This housing joins a robot's last two axes. Origin: wrist centre; x toward the tool, y along the tilt axis. It tilts ±120° in a fork with inner faces at y = ±128.

- Tilt reducer: seat y = -91, body 182 across, reaching y = -46; flange 221, 12 M8 on 202.
- Tool reducer: seat x = 151, body 182; flange 222, 12 M6 on 206. Its gears reach x = 120.
- Pivot: seat y = 112, spigot 60, 8 M6 on 80.
- Pinion shaft along x at y = 66: 42 mm bearings at x = 46-58 and 98-110.
- Mitre gears, 54 mm across, apex at (0, 66): one reaches back to x = 46, the other to y = 112.
- Tool hoses enter between the sides and pass along x in a turning 50 mm tube, sealed by a 72 × 8 ring at x = 108-116.

The tilt drive peaks at 2.4 kN m. Three separate grease rooms, IP67. 300 yearly.

Three grease rooms and an open way for hoses have to fit in one body. I cast it in ductile iron with sand cores, which form the rooms. Iron also expands much like the steel bearings, so their seats keep their fit.

On the right a drum of 226 mm holds the tilt reducer. Its wall is 22 mm, enough for M8 threads 18 mm deep. Friction under twelve screws at 26 kN carries 12 × 26 × 0.12 = 37 kN, against 2,400 / 0.101 = 24 kN at the peak.

On the left a smaller drum of 128 mm holds the mitre gears and the pivot. Between the drums 61 mm stays open for the hoses, which enter the front through a 54 mm hole. The front is a 230 mm drum for the tool reducer, bored back to x = 116 to clear the gears.

One 42 mm bore takes both pinion bearings, so they line up; a groove at x = 110 takes a retaining ring. Each grease room has two M12 × 1.5 plug holes, one to fill and one to vent.

The model, in CadQuery:

```python
"""Wrist body."""

import math
import cadquery as cq

PITCH = {6: 1, 8: 1.25}
DRILL_POINT = 140
STOCK = 3  # machining stock on castings
PLAY = 0.04
SEAT_PLAY = 0.1
LEAD_IN, LEAD_ANGLE = 1.5, 20  # the cone at the mouth of a bore that an O-ring enters, ISO 3601-2

# cycloidal reducers: length, body, end of the flange, case screws (circle, count, thread)
RV5_LENGTH, RV5_BODY, RV5_FLANGE, RV5_SCREWS = 74, 182, 29, (202, 12, 8)
RV6_BODY, RV6_FLANGE, RV6_SCREWS = 182, 50, (206, 12, 6)
GEARS_6 = (1.5, 18, 70)

RV5_Y = -120
TRUNNION_Y = 112
RV6_X = 201
WRIST_FACE, WRIST_R, WRIST_BACK, GEAR_FLOOR = RV6_X - RV6_FLANGE, 115, 104, 116
RIGHT_DRUM = (226, RV5_Y + RV5_FLANGE, -33)  # diameter, from, to
LEFT_DRUM, BEVEL_ROOM, MOUTH = (128, 28), (84, 36, 95), 60
RIGHT_ARM = [(10, -78, -34, 104, 12), (60, -78, -34, 92, 14), (90, -76, -32, 83, 16), (114, -74, -26, 84, 18)]  # x, from and to y, half height, corner
LEFT_ARM = [(4, 30, 98, 60, 18), (50, 30, 98, 54, 22), (85, 29, 98, 50, 24), (114, 27, 98, 54, 26)]
BEVEL_Y = GEARS_6[0] * (GEARS_6[1] + GEARS_6[2]) / 2
BEARING = (20, 42, 12)  # 6004, sealed on both sides: it keeps the mitre gears' grease apart from the tool reducer's
SHAFT_BEARINGS = (46, 98)
CIRCLIP = (44.5, 1.75, 1.85)  # DIN 472 42: groove, ring, groove's width
TRUNNION_PCD = 80
PLUG_D = 12
PLUG_6_X, PLUG_6_SINK = 130, (24, 4)  # the plugs of reducer 6 lie flush in the drum
# plane facing out of the hole, point, depth
BOSSED_PLUGS = [
    ("ZY", (-LEFT_DRUM[0] / 2 - 2, BEVEL_Y, 0), 26),
    ("ZX", (-53, RIGHT_DRUM[2] + 4, -53), 15),
    ("YX", (0, BEVEL_Y, -LEFT_DRUM[0] / 2 - 2), 26),
    ("ZX", (45, RIGHT_DRUM[2] + 4, -70), 15),
]
FLUSH_PLUGS = [
    ("YX", (PLUG_6_X, 0, PLUG_6_SINK[1] - WRIST_R), 22),
    ("XY", (PLUG_6_X, 0, WRIST_R - PLUG_6_SINK[1]), 22),
]


def cylinder(plane, at, d, length):
    return cq.Workplane(plane, origin=at).circle(d / 2).extrude(length)


def spun(section):
    """Revolves a section of (radius, z) points about Z."""
    return cq.Workplane("XZ").polyline(section).close().revolve(360, (0, 0, 0), (0, 1, 0)).val()


def bore(plane, at, d, deep):
    """A bore that an O-ring enters, from its floor at `at` to the face where its lead-in starts."""
    r, foot, top = d / 2, deep - LEAD_IN, deep + 1
    flare = (top - foot) * math.tan(math.radians(LEAD_ANGLE))
    metal = spun([(0, 0), (r, 0), (r, foot), (r + flare, top), (0, top)])
    return metal.moved(cq.Location(cq.Plane.named(plane, at)))


def tapped(plane, at, pcd, count, m, depth):
    """Blind tapped holes on a bolt circle."""
    r, core, deep = m / 2, (m - PITCH[m]) / 2, depth + 3 * PITCH[m]
    point = core / math.tan(math.radians(DRILL_POINT / 2))
    hole = spun([(0, 1), (r, 1), (r, -depth), (core, -depth), (core, -deep), (0, -deep - point)])
    return (
        cq.Workplane(plane, origin=at)
        .polarArray(pcd / 2, 180 / count, 360, count)
        .eachpoint(lambda loc: hole.moved(loc), True)
    )


def plug_hole(plane, at, depth):
    return cq.Workplane(plane, origin=at).workplane(offset=1).circle(PLUG_D / 2).extrude(-(depth + 2))


def oblong(x, y0, y1, half, corner):
    """The outline of an arm's section at x."""
    face = cq.Sketch().rect(y1 - y0, 2 * half).vertices().fillet(corner).reset().faces().val()
    return face.moved(cq.Location(cq.Plane.named("YZ", (x, (y0 + y1) / 2, 0)))).outerWire()


def arm(sections):
    return cq.Workplane(obj=cq.Solid.makeLoft([oblong(*section) for section in sections]))


# casting
wrist_drum = (
    cq.Workplane("XZ")
    .polyline([(WRIST_BACK, 0), (WRIST_BACK, WRIST_R), (WRIST_FACE + STOCK, WRIST_R), (WRIST_FACE + STOCK, 0)])
    .close()
    .revolve(360, (0, 0, 0), (1, 0, 0))
    .faces("<X").edges().fillet(14)
)

d, start, end = RIGHT_DRUM
right_drum = (
    cq.Workplane("XY")
    .polyline([(0, start - STOCK), (-d / 2, start - STOCK), (-d / 2, end - 26), (6 - d / 2, end - 22), (6 - d / 2, end), (0, end)])
    .close()
    .revolve(360, (0, 0, 0), (0, 1, 0))
    .faces(">Y").edges().fillet(8)
)

d, start = LEFT_DRUM
left_drum = (
    cq.Workplane("XY")
    .polyline([(0, start), (d / 2, start), (d / 2, start + 50), (d / 2 - 10, TRUNNION_Y + STOCK), (0, TRUNNION_Y + STOCK)])
    .close()
    .revolve(360, (0, 0, 0), (0, 1, 0))
    .faces("<Y").edges().fillet(8)
)

wrist = wrist_drum.union(right_drum).union(arm(RIGHT_ARM)).union(left_drum).union(arm(LEFT_ARM))
for plane, at, depth in BOSSED_PLUGS:
    wrist = wrist.union(cylinder(plane, at, 26, -12))

wrist = (
    wrist
    .cut(cylinder("ZX", (0, BEVEL_ROOM[1], 0), BEVEL_ROOM[0], BEVEL_ROOM[2] - BEVEL_ROOM[1]))
    .cut(cylinder("YZ", (WRIST_BACK - 30, 0, 0), 54, 60))
    .cut(cylinder("YZ", (30, BEVEL_Y, 0), BEARING[1] - 2 * STOCK, WRIST_FACE - 30))
)

# machined seats
wrist = (
    wrist
    .cut(cylinder("YZ", (WRIST_FACE, 0, 0), 2 * WRIST_R + 10, 2 * STOCK))
    .cut(cq.Workplane(obj=bore("YZ", (GEAR_FLOOR, 0, 0), RV6_BODY + SEAT_PLAY, WRIST_FACE - GEAR_FLOOR)))
    .cut(cylinder("YZ", (GEAR_FLOOR - 8, 0, 0), 72, 9))
    .cut(cylinder("YZ", (SHAFT_BEARINGS[0], BEVEL_Y, 0), BEARING[1], GEAR_FLOOR - SHAFT_BEARINGS[0] + 1))
    .cut(cylinder("XZ", (0, RIGHT_DRUM[1], 0), RIGHT_DRUM[0] + 2, 30))
    .cut(cq.Workplane(obj=bore("XZ", (0, RV5_Y + RV5_LENGTH + 3, 0), RV5_BODY + SEAT_PLAY, RV5_Y + RV5_LENGTH + 3 - RIGHT_DRUM[1])))
    .cut(cylinder("ZX", (0, TRUNNION_Y, 0), LEFT_DRUM[0] + 30, 2 * STOCK))
    .cut(cq.Workplane(obj=bore("ZX", (0, BEVEL_ROOM[2] - 4, 0), MOUTH + PLAY, TRUNNION_Y - BEVEL_ROOM[2] + 4)))
)

# screw and plug holes
wrist = (
    wrist
    .cut(tapped("YZ", (WRIST_FACE, 0, 0), *RV6_SCREWS, 14))
    .cut(tapped("XZ", (0, RIGHT_DRUM[1], 0), *RV5_SCREWS, 18))
    .cut(tapped("ZX", (0, TRUNNION_Y, 0), TRUNNION_PCD, 8, 6, 12))
)
for plane, at, depth in FLUSH_PLUGS:
    wrist = wrist.cut(cylinder(plane, at, PLUG_6_SINK[0], 10))
for plane, at, depth in BOSSED_PLUGS + FLUSH_PLUGS:
    wrist = wrist.cut(plug_hole(plane, at, depth))

# circlip groove
wrist = wrist.cut(cylinder("YZ", (SHAFT_BEARINGS[1] + BEARING[2], BEVEL_Y, 0), CIRCLIP[0], CIRCLIP[2]))

result = wrist
```
